Design the bearing support for a rocking wheel arm on a 70 kg indoor robot. Datum: top of the steel base plate, x forward, z up, y across.

The arm turns on a 10 mm pin along y at x 34, z 28. It is 18 wide there, with a bush flange of 1 mm on each side, and swings 5° each way. The arm comes in from above and passes out at front and rear.

The plate has 6.6 mm holes at x ±11 and 5.03 mm holes at x ±22, all at y 0, and ends at x 31. Just ahead a castor wheel swings round. With the arm level, at its nearest, it fills a circle of 63 mm about x 68, z −5.5, and it tilts with the arm; keep 3 mm away from it.

The pivot carries 160 N standing, 500 N in shocks at a sill, and 145 N fore and aft under full wheel torque. The wheel stands 47 mm to one side, which adds up to 6 N m about x and 7 N m about z. The pivot must come back to the same place after a repair. 4,000 a year.

The pivot lies ahead of the plate's edge and close to the castor, and that decides the shape. With upright ends, a fork that encloses the pin would reach x 45 at plate level, inside the castor's circle. So both ends lean forward by 30°. The foot ends at x 29, and at pin height the legs reach x 45, about 5 mm clear of the wheel, or 4 mm with the arm tilted.

A channel of 6063-T6 is extruded and sawn on that slant, so the lean costs only a saw setting. The gap is 20.5 mm, which leaves 0.5 mm of end play over the arm and its flanges. The legs are 6 mm thick. Their middles are 26.5 mm apart, so at worst one leg takes 500/2 + 6/0.0265 = 476 N upright and 145/2 + 7/0.0265 = 337 N along. Together that is about 580 N on a bore of 10 × 6 mm, or 10 MPa.

Both legs are reamed in line in one jig. The foot is 12 mm thick to hold two M6 threads, and two 5 mm dowels pressed in at x ±22 bring the pivot back to its place after a repair.

The model, in CadQuery:

```python
"""Pivot fork."""

import math
import cadquery as cq

PLATE_Z0, PLATE_T = 33, 4
PLATE_Z = PLATE_Z0 + PLATE_T
ARM_X = 122
ARM_Z = 65
CHEEK_W = 18
ARM_EYE_R = 13
PIN_D = 10
FORK_LEG, FORK_BASE, FORK_GAP, FORK_PITCH = 6, 12, CHEEK_W + 2.5, 22  # the gap takes two flanges of 1 and 0.5 of end play
FORK_X, FORK_ENDS, FORK_LEAN = 88, (-35, 29), 30  # the fork leans forward over the castor's wheel
DOWEL_PITCH = 44
DOWEL_PRESS = 4.98
PIN_L = FORK_GAP + 2 * FORK_LEG
SIDES = (1, -1)


def tan(degrees):
    return math.tan(math.radians(degrees))


def fork_channel(length):
    height = ARM_Z - PLATE_Z + ARM_EYE_R
    gap = (
        cq.Workplane("XY", origin=(0, 0, FORK_BASE))
        .box(length, FORK_GAP, height, centered=(True, True, False))
    )
    return (
        cq.Workplane("XY")
        .box(length, PIN_L, height, centered=(True, True, False))
        .cut(gap)
        .edges("|X").filter(lambda e: abs(e.Center().z - FORK_BASE) < 0.01).fillet(3)
        .edges("|X and (<Z or >Z)").fillet(1)
    )


lean = (
    cq.Workplane("XZ")
    .polyline([(FORK_ENDS[n] + z * tan(FORK_LEAN), z) for n, z in ((0, -1), (1, -1), (1, 50), (0, 50))])
    .close()
    .extrude(PIN_L, both=True)
)
pin = (
    cq.Workplane("XZ")
    .moveTo(ARM_X - FORK_X, ARM_Z - PLATE_Z)
    .circle(PIN_D / 2)
    .extrude(PIN_L, both=True)
)

fork = (
    fork_channel(120)
    .intersect(lean)
    .cut(pin)
    .faces("<Y or >Y").edges("%CIRCLE").chamfer(0.5)
)
for d, pitch in ((6, FORK_PITCH), (DOWEL_PRESS, DOWEL_PITCH)):
    fork = fork.cut(
        cq.Workplane("XY")
        .pushPoints([(s * pitch / 2, 0) for s in SIDES])
        .circle(d / 2)
        .extrude(FORK_BASE + 1, both=True)
    )

result = fork
```
